Under the front of a serving robot, one bracket holds a safety edge and a sensor that reads magnetic tape on the floor, and it catches the robot if it tips forward. Positions are ahead of the drive axle and above the floor. The chassis underside is at 108 mm, with M5 threads 186 mm ahead and 78 mm to each side. The safety edge is 250 mm long and 20 mm high; its flat back stands 211 mm ahead, centred at 28 mm, with M4 threads 105 mm to each side and a lead 90 mm to the left, whose plug passes a 9 mm hole. The sensor, 170 × 26 × 16 mm, sits behind it, centred at 34 mm, with M3 threads at 42 mm, 60 mm to each side. The front castors swivel: they touch 162 mm ahead when the robot drives forward, and 192 mm ahead after it has backed. The catch must land at about 9° of tilt and bear 550 N. The edge may be pushed with 150 N. 100 a year.

Steel beside the sensor would bend the tape's field, so the bracket is 4 mm aluminium, laser cut and bent twice: a flange under the chassis, an upright web, and a toe turned forward at the bottom. The toe ends 227 mm ahead and 5.5 mm above the floor. When the robot drives forward, that is 65 mm beyond the castors' contact, and a toe 10 mm above the floor would do: it would land at 8.7°. After backing, the castors have swung round and the toe is only 35 mm beyond their contact: at 10 mm it would land at about 16°, some 7° late. At 5.5 mm it lands at about 9° after backing, and at about 5° driving forward. The price is ground clearance: the toe strikes any sill over 5.5 mm and any ramp steeper than about 1 in 12 (5.5 mm in 65), so the robot's route must have neither.

The web is 238 mm wide behind the safety edge and narrows to 180 mm at the flange. It has a window of 110 × 32 mm, which leaves about 77 mm of metal at the narrowest height. There 550 N on the toe, 18 mm ahead of the web's middle, gives 9.9 N m and about 48 MPa, well under the sheet's yield of roughly 190.

The safety edge's screw holes and the 9 mm hole for its lead and plug lie near the lower bend. Their edges are at least 14 mm above the toe's upper face, more than the 12 mm of two thicknesses and the bend's radius, so they are laser cut with the rest. With the toe at 10 mm they would be too close, and would have to be drilled after bending.

The model, in CadQuery:

```python
"""Track bracket. Aluminium, so that it doesn't bend the tape's field at the track sensor."""

import cadquery as cq

SIDES = (-1, 1)  # the robot's right, then its left
CLEAR = {3: 3.4, 4: 4.5, 5: 5.5, 6: 6.6, 8: 9}
PLUG_WAY_D = 9
CHASSIS_Z = 108
DECK_T = 4
BUMPER, BUMPER_Z, BUMPER_SCREW_X, BUMPER_LEAD_X = (250, 20, 35), 28, 105, 90  # the safety edge: length, height and depth, then its middle's height, its screws and its lead
TRACK_FACE_Y, TRACK_TOE_Y, TRACK_FOOT_Z, TRACK_FLANGE, TRACK_SCREWS = -211, -227, 5.5, (180, 37), [(-78, -186), (78, -186)]  # the foot is low enough for castors that have swung ahead
TRACK_SCREW_X = 60
TRACK_SCREW_Z = 42

web = cq.Plane.named("XZ", (0, TRACK_FACE_Y, 0))
top, low = TRACK_FLANGE[0] / 2, BUMPER[0] / 2 - 6
toe = TRACK_FOOT_Z + DECK_T
back = TRACK_FACE_Y + DECK_T
inner, outer = DECK_T, 2 * DECK_T  # bend radii

# The section of the bent sheet
sheet = (
    cq.Workplane("YZ")
    .moveTo(TRACK_FACE_Y + TRACK_FLANGE[1], CHASSIS_Z)
    .lineTo(TRACK_FACE_Y + outer, CHASSIS_Z)
    .tangentArcPoint((-outer, -outer))
    .lineTo(TRACK_FACE_Y, toe + inner)
    .tangentArcPoint((-inner, -inner))
    .lineTo(TRACK_TOE_Y, toe)
    .lineTo(TRACK_TOE_Y, TRACK_FOOT_Z)
    .lineTo(back - outer, TRACK_FOOT_Z)
    .tangentArcPoint((outer, outer))
    .lineTo(back, CHASSIS_Z - DECK_T - inner)
    .tangentArcPoint((inner, inner))
    .lineTo(TRACK_FACE_Y + TRACK_FLANGE[1], CHASSIS_Z - DECK_T)
    .close()
    .extrude(low, both=True)
)

# Its outline from the front
half = [(top, CHASSIS_Z), (top, CHASSIS_Z - 24), (low, TRACK_SCREW_Z + 8), (low, 0)]
outline = (
    cq.Workplane(web)
    .polyline(half + [(-x, z) for x, z in half[::-1]])
    .close()
    .extrude(50, both=True)
    .edges("|Y")
    .filter(lambda e: abs(e.Center().z - (TRACK_SCREW_Z + 8)) < 1)
    .fillet(10)
)

window = (
    cq.Workplane(web)
    .center(0, 70)
    .rect(110, 32)
    .extrude(-DECK_T)
    .edges("|Y")
    .fillet(10)
)

bracket = sheet.intersect(outline).cut(window)
bracket = bracket.edges("|Z").edges("<Y").fillet(6)

result = (
    bracket
    .copyWorkplane(cq.Workplane("XY", origin=(0, 0, CHASSIS_Z)))
    .pushPoints(TRACK_SCREWS)
    .circle(CLEAR[5] / 2)
    .cutBlind(-DECK_T)
    .copyWorkplane(cq.Workplane(web))
    .pushPoints([(side * BUMPER_SCREW_X, BUMPER_Z) for side in SIDES])
    .circle(CLEAR[4] / 2)
    .cutBlind(-DECK_T)
    .copyWorkplane(cq.Workplane(web))
    .pushPoints([(BUMPER_LEAD_X, BUMPER_Z)])
    .circle(PLUG_WAY_D / 2)
    .cutBlind(-DECK_T)
    .copyWorkplane(cq.Workplane(web))
    .pushPoints([(side * TRACK_SCREW_X, TRACK_SCREW_Z) for side in SIDES])
    .circle(CLEAR[3] / 2)
    .cutBlind(-DECK_T)
)
```
